We need a cover over the lid motor of a delivery robot, with a neck to which a separate lidar hood is glued. Datum: x = 0 on the middle line, y negative forward, z from the ground. The hinge axis runs along x at y -214, z 618.

- Inside: two metal cheeks with outer faces at x ±90 and round tops of 31 mm radius about the axis. Each has an M4 thread at y -188.5, z 595.
- Ends: the lid's ears turn from x ±111 outward, round the same axis, with a 35 mm radius.
- Behind: the lid's edge, at y -176, z 588 when shut, swings up by 80 degrees round the same axis, driven by the motor.
- In front: the nose falls at 21 degrees from z 592 at y -210. Its opening is 198 mm wide at its front, near y -337, and widens to 222 mm at the hinge. Its front corners have a 27 mm radius, and its edges lean 28 degrees from upright, forward at the top.
- Hood: inside it is a wedge with half-widths of 49.5 mm at y -335.5 and 61.5 mm at y -214.5, before its corners are rounded by 39.5 mm in front and 25.5 mm behind. Its lower edge climbs from z 571 at y -323 through z 634 at y -293 to z 668 at y -238, and runs level behind. At its top a collar surrounds the fixed lidar, with 0.6 mm of play at z 713.

No working load except hands and the light hood. Rain. 100 a year.

The shape joins a barrel, a sloping apron and an upright neck, hollow throughout. A mould would need several slides, so at 100 a year I print it in PA12 and paint it.

The barrel is 35 mm in radius, as the ears are, and concentric with the hinge, so the gap to them stays the same while the lid turns. Its 2.5 mm wall leaves 1.5 mm over the metal cheeks. The ends are open, for the hinge's hubs, and stop at x ±110.

The barrel's back alone would not be safe for hands. It runs straight down at y -179, while the lid's edge turns at 48 mm from the axis, so the gap between them would close from 13 mm to 3 mm as the lid shuts, and could crush a finger. So the back has a 2.5 mm guard with an outer radius of 45 mm about the hinge, over the barrel's whole width, from 43 degrees above the axis, just over the open lid's edge, down to the foot of the wall. A flat roof falls 2 mm from the barrel to the guard, so that no rain stands between them. That keeps the gap near 3 mm all the way, too narrow for a finger. The guard's ends are closed, because the ears sweep past them and could shear a fingertip in the 7.5 mm hollow. A window in the barrel's wall, inside the guard, lets the printing powder out. The guard reaches y -169, 7 mm past the lid's edge, so the lid can't be lowered shut over the cowl. It comes in from behind without its ears, held open at 80 degrees and with the motor's shaft turned to match, before its hubs go in. The ears go on last, from the front: the shaft ends at x -118, 7 mm inside the right ear, whose closed top would strike it from behind.

The apron continues the nose's slope and fills its opening with 1 mm to spare. The neck rises inside the hood with 0.15 mm for adhesive at its sides and back, and stands 9 mm above the hood's edge, which gives a lap that also sheds water. Its front edge is cut square where it would otherwise run out thin. A 16 mm radius blends neck and barrel.

Two 4 mm lugs stand 0.1 mm outside the cheeks, each with a 4.5 mm hole. Two screws from the sides hold the cowl. They lie on one line, so it is the hood's collar round the lidar that keeps the cowl from tipping: its 0.6 mm of play, 118 mm above the screws, lets the apron's front edge move by less than 1 mm.

The model, in CadQuery:

```python
"""Turret cowl."""

from math import cos, radians, sin, tan
import cadquery as cq

HOOD_Y = -210
HOOD_Z = 592
HOOD_SLOPE = 21
BOND = 0.15  # bond line
HINGE_Y, HINGE_Z, BARREL_R, SEAM_SLOPE = -214, 618, 35, 28
BARREL_HALF = 110
GUARD_R = 45  # behind the barrel; the lid's edge turns at 48
COWL_Y, COWL_HALF, NECK_Y = -336, 98, -326
COVER = 2.5
NECK_NOTCH = ((22, 584, 12), (43, 609, 20), (43, 640))  # squares the front edge of the cowl's neck, under the hood
LIDAR_Y = -276
HEM_Z = 668
COWL_BLEND = 16
TURRET_Y, TURRET_HALF = (-338, -212), (52, 64)
CHEEK_X = 90
COWL_LUG = (-188.5, 595)
SIDES = (-1, 1)  # right, left


def slope(degrees):
    return tan(radians(degrees))


def outline(*corners):
    """A closed shape through corners (u, v) or (u, v, radius)."""
    points = [c[:2] for c in corners]
    shape = cq.Sketch().polygon(points + points[:1])
    for c in corners:
        if len(c) > 2:
            shape.vertices(cq.selectors.NearestToPointSelector((c[0], c[1], 0))).fillet(c[2]).reset()
    return shape


def both_sides(*corners):
    """Corners of one half, followed by their mirror images."""
    return (*corners, *[(-c[0], *c[1:]) for c in corners[::-1]])


def span(x, y, z):
    """A block between limits."""
    return cq.Workplane("XY", origin=(x[0], y[0], z[0])).box(x[1] - x[0], y[1] - y[0], z[1] - z[0], centered=False)


def seam_y(z):
    """The slanted seam between lid and nose touches the front of the hinge barrel."""
    return HINGE_Y - BARREL_R / cos(radians(SEAM_SLOPE)) + (HINGE_Z - z) * slope(SEAM_SLOPE)


def hood_z(y):
    return HOOD_Z + (y - HOOD_Y) * slope(HOOD_SLOPE)


SEAM_PLANE = cq.Plane(origin=(0, seam_y(HINGE_Z), HINGE_Z), xDir=(1, 0, 0), normal=(0, -slope(SEAM_SLOPE), 1))  # looks up along the seam


def cowl_outline():
    """The turret's footing, seen along the seam."""
    depth = (seam_y(hood_z(COWL_Y)) - COWL_Y) * cos(radians(SEAM_SLOPE))
    return outline(*both_sides((COWL_HALF, -depth, 26), (BARREL_HALF, 0), (BARREL_HALF, 120)))


def turret_plan(inset, front):
    (chin, rear), (narrow, wide) = TURRET_Y, TURRET_HALF
    half = narrow + (wide - narrow) * (front - chin) / (rear - chin)
    return outline(*both_sides((half - inset, front + inset, 42 - inset), (wide - inset, rear - inset, 28 - inset)))


def hood_hem(rise=0.0):
    """All that lies above the lidar hood's lower edge, seen from the side."""
    return outline((-370, 563 + rise), (-323 - rise / 2, 571 + rise, 22), (-293 - rise / 2, 634 + rise, 60), (-238, HEM_Z + rise, 40), (-190, HEM_Z + rise), (-190, 730), (-370, 730))


def barrel(inset=0.0):
    """The hinge barrel and the hood's slope in front of it, blended together."""
    r, sunk = BARREL_R - inset, inset / cos(radians(HOOD_SLOPE))
    y, z = HINGE_Y - r, hood_z(HINGE_Y - r) - sunk
    run = (COWL_BLEND + 2 + inset) * slope((90 - HOOD_SLOPE) / 2)  # from the corner to the ends of the blend
    return (
        cq.Workplane("YZ")
        .moveTo(y, HINGE_Z)
        .threePointArc((HINGE_Y, HINGE_Z + r), (HINGE_Y + r, HINGE_Z))
        .lineTo(HINGE_Y + r, 500)
        .lineTo(-360, 500)
        .lineTo(-360, hood_z(-360) - sunk)
        .lineTo(y - run * cos(radians(HOOD_SLOPE)), z - run * sin(radians(HOOD_SLOPE)))
        .tangentArcPoint((y, z + run), relative=False)
        .close()
        .extrude(BARREL_HALF + 10, both=True)
    )


def guard(half, inset=0.0):
    """Round the barrel's back, under a roof that falls to the rear; its front and foot lie inside the barrel."""
    front, rear, low = HINGE_Y + 8, HINGE_Y + GUARD_R + 5, HINGE_Z - 40
    roofed = (
        cq.Workplane("YZ")
        .polyline([(front, HINGE_Z + 33 - inset), (rear, HINGE_Z + 29 - inset), (rear, low), (front, low)])
        .close()
        .extrude(half, both=True)
    )
    return cq.Workplane("YZ").moveTo(HINGE_Y, HINGE_Z).circle(GUARD_R - inset).extrude(half, both=True).intersect(roofed)


def cowl_hull(inset=0.0):
    neck = COVER + BOND
    turret = cq.Workplane("XY", origin=(0, 0, 525)).placeSketch(turret_plan(neck + inset, NECK_Y - neck)).extrude(165)
    return (
        barrel(inset)
        .union(turret)
        .edges(cq.selectors.BoxSelector((-70, -345, 540), (70, -200, 670), boundingbox=True))  # where the turret meets the barrel and the slope
        .fillet(COWL_BLEND + inset)
    )


lug_y, lug_z = COWL_LUG
cowl = (
    cowl_hull()
    .union(guard(BARREL_HALF + 5))
    .cut(guard(BARREL_HALF - COVER, COVER).cut(barrel()))  # the guard's hollow, closed at both ends
    .cut(cowl_hull(COVER))
    .intersect(cq.Workplane(SEAM_PLANE).workplane(offset=-120).placeSketch(cowl_outline()).extrude(260))
    .cut(cq.Workplane("YZ").placeSketch(hood_hem(9)).extrude(80, both=True))
    .cut(cq.Workplane("XZ", origin=(0, LIDAR_Y, 0)).placeSketch(outline(*both_sides(*NECK_NOTCH))).extrude(60))
    .cut(span((-200, 200), (-400, -100), (400, 541)))
    .cut(span((-200, 200), (HINGE_Y, -100), (400, lug_z - 7)))
    .cut(span((-85, 85), (HINGE_Y + BARREL_R - COVER - 1, HINGE_Y + BARREL_R + 1), (lug_z + 3, lug_z + 19)))  # lets the powder out of the guard
)
for side in SIDES:  # lugs for the screws into the mast
    lug = outline((lug_y - 5, lug_z - 7, 3), (HINGE_Y + BARREL_R - 1, lug_z - 7), (HINGE_Y + BARREL_R - 1, lug_z + 16), (lug_y - 5, lug_z + 5, 3))
    lug.push([COWL_LUG]).circle(2.25, mode="s").reset()
    cowl = cowl.union(cq.Workplane("YZ", origin=(side * (CHEEK_X + 2.1), 0, 0)).placeSketch(lug).extrude(2, both=True))

result = cowl
```
